Where the 15.5 mm vehicle cable leaves the connector's handle, we need something that closes the opening against splashes (IP44) and keeps the cable from kinking at the edge.

The handle is two halves that close around a 28 mm hole in an end wall 3.4 mm thick. The seam runs through the hole's axis and stands upright in use, so the cable droops in the seam's plane. Behind the wall, a 34 mm circle is free for 7 mm. A clamp 44 mm inside the outer face takes the cable pull; it sits 4 mm off the hole's axis and is turned 10° to it, so the jacket reaches the hole at a slant.

The cable lives outdoors at -30 to 40 °C and is bent at every use. It can be threaded on before the contacts are crimped. We need 30,000 a year.

Sealing and bending both ask for rubber. EPDM stands weather and stays flexible at -30 °C, and compression moulding over a mandrel gives the hollow shape.

A groove 3.5 mm wide on a 28 mm neck takes the 3.4 mm wall. The handle halves close into it, without screws or glue. The 33 mm flange inside overlaps the hole by 2.5 mm, and the 38 mm shoulder outside by 5 mm.

The last 6 mm of the bore is 15 mm across, 0.5 mm under the jacket, and keeps splashes out. From there it opens to 22 mm at the inner end, which gives the slanting jacket room.

The body stands 22 mm out and tapers to 33 mm. Three grooves, 2.5 mm wide, let it bend with the cable. They stop at two 4 mm spines, along which the mould parts. Set left and right of the seam, the spines let the boot bend the way the cable droops.

CAD program (OpenSCAD, mm):

```openscad
// Boot.

$fn = 96;

cable_d = 15.5;
boot_l = 22;
boot_neck_d = 28;

neck = boot_neck_d / 2;
bore = cable_d / 2 - 0.25;

base_r = 19;
top_r = 16.5;
top_fillet = 2;

// Rounding between the tapered side and the top face
taper = atan((base_r - top_r) / boot_l);
fillet_x = top_r - top_fillet * (1 - sin(taper)) / cos(taper);
fillet_z = boot_l - top_fillet;
fillet_steps = 24;

module body() {
    rotate_extrude()
        polygon(concat(
            [[11, -6.5], [16.5, -6.5], [16.5, -3.5], [neck, -3.5], [neck, 0], [base_r, 0]],
            [for (i = [0 : fillet_steps])
                let (a = taper + (90 - taper) * i / fillet_steps)
                [fillet_x + top_fillet * cos(a), fillet_z + top_fillet * sin(a)]],
            [[bore, boot_l], [bore, boot_l - 6]]
        ));
}

// Pair of flex slots, separated by ribs along x
module slots() {
    linear_extrude(2.5)
        difference() {
            circle(20);
            circle(neck);
            square([42, 4], center = true);
        }
}

difference() {
    body();
    for (k = [0 : 2])
        translate([0, 0, 3 + 5.5 * k])
            slots();
}
```
